A toy's gearbox changes what it drives by sliding a small gear between two wheels. The same gear is also used, without sliding, on a second shaft, against a 31-tooth wheel (profile shift +0.15) at 10.5 mm.

- Both wheels: acetal, 32 teeth, module 0.5, 20°, profile shift -0.35, on axes 10.5 mm from this gear's shaft.
- From the outer face of wheel A, A's teeth span 0 to 2.5 mm and B's span 4.1 to 6.6 mm.
- Three positions, 2.2 mm apart: A only, both, B only. The middle one is centred at 3.3 mm.
- Each wheel turns once for 3.2 turns of this gear.
- It slides into mesh while turning at about 260 rpm.
- Worst torque on a wheel: 37 mN·m.
- Shaft: 2 mm steel with a 2.1 mm knurl, which must drive the gear.
- Greased, indoors. 400,000 a year.

A ratio of 3.2 against 32 teeth means 10 teeth. So few would be badly undercut, so I shift the profile by +0.35, which the wheels' -0.35 cancels at the 10.5 mm centre distance.

Length decides whether the shifting works. The gear must be longer than the 1.6 mm gap between the wheels, and shorter than 6 mm to let go of one wheel at each end. At 4.6 mm it covers 1.5 mm of each wheel in the middle position and clears the idle one by 0.7 mm at the ends.

The tooth tips are chamfered about 0.35 mm at both ends, to lead them into a moving wheel. The worst tooth load is 37 / 8 = 4.6 N.

It is moulded in nylon, which runs well on acetal. The 1.94 mm bore presses on the knurl, and about 1 mm of material remains between bore and tooth root.

The model, in CadQuery:

```python
"""Pinion."""

import math
import cadquery as cq

LEAD = 0.3
PRESS = 1.94
MODULE = 0.5
BACKLASH = 0.05
PROFILE_SHIFT = 0.35
TOOTH_LEAD = 0.4
Z_PINION = 10


def polar(start, length, angle):
    return start[0] + length * math.cos(math.radians(angle)), start[1] + length * math.sin(math.radians(angle))


PINION_L = 4.6


def teeth(count, shift, turned=0.0):
    """Involute teeth, 20 degrees; one is centred on the direction given."""
    pressure = math.radians(20)
    pitch = MODULE * count / 2
    base, root, tip = pitch * math.cos(pressure), pitch + MODULE * (shift - 1.25), pitch + MODULE * (shift + 0.9)
    thick = MODULE * (math.pi / 2 + 2 * shift * math.tan(pressure)) - BACKLASH

    def involute(a):
        return math.tan(a) - a

    def half(r):
        return math.degrees(thick / pitch / 2 + involute(pressure) - involute(math.acos(min(base / r, 1))))

    start = max(base, root)
    radii = (start, 0.6 * start + 0.4 * tip, tip)
    outline = cq.Workplane("XY")
    for k in range(count):
        middle = turned + 360 * k / count
        up = [polar((0, 0), r, middle - half(r)) for r in radii]
        down = [polar((0, 0), r, middle + half(r)) for r in reversed(radii)]
        feet = [polar((0, 0), root, a) for a in (middle + half(start), middle + 360 / count - half(start))]
        outline = outline.lineTo(*up[0]) if k else outline.moveTo(*up[0])
        outline = (
            outline.threePointArc(up[1], up[2])
            .lineTo(*down[0])
            .threePointArc(down[1], down[2])
            .lineTo(*feet[0])
            .lineTo(*feet[1])
        )
    return outline.close()


tip = MODULE * (Z_PINION + 2 * PROFILE_SHIFT + 1.8)

blank = (
    cq.Workplane("XY")
    .circle((tip + 0.1) / 2)
    .extrude(PINION_L)
    .edges("<Z or >Z")
    .chamfer(TOOTH_LEAD)  # leads it into mesh as it slides
    .faces(">Z")
    .workplane(origin=(0, 0, PINION_L))
    .hole(PRESS)
    .faces("<Z")
    .edges(cq.selectors.RadiusNthSelector(0))
    .chamfer(LEAD)
)

result = teeth(Z_PINION, PROFILE_SHIFT).extrude(PINION_L).intersect(blank)
```
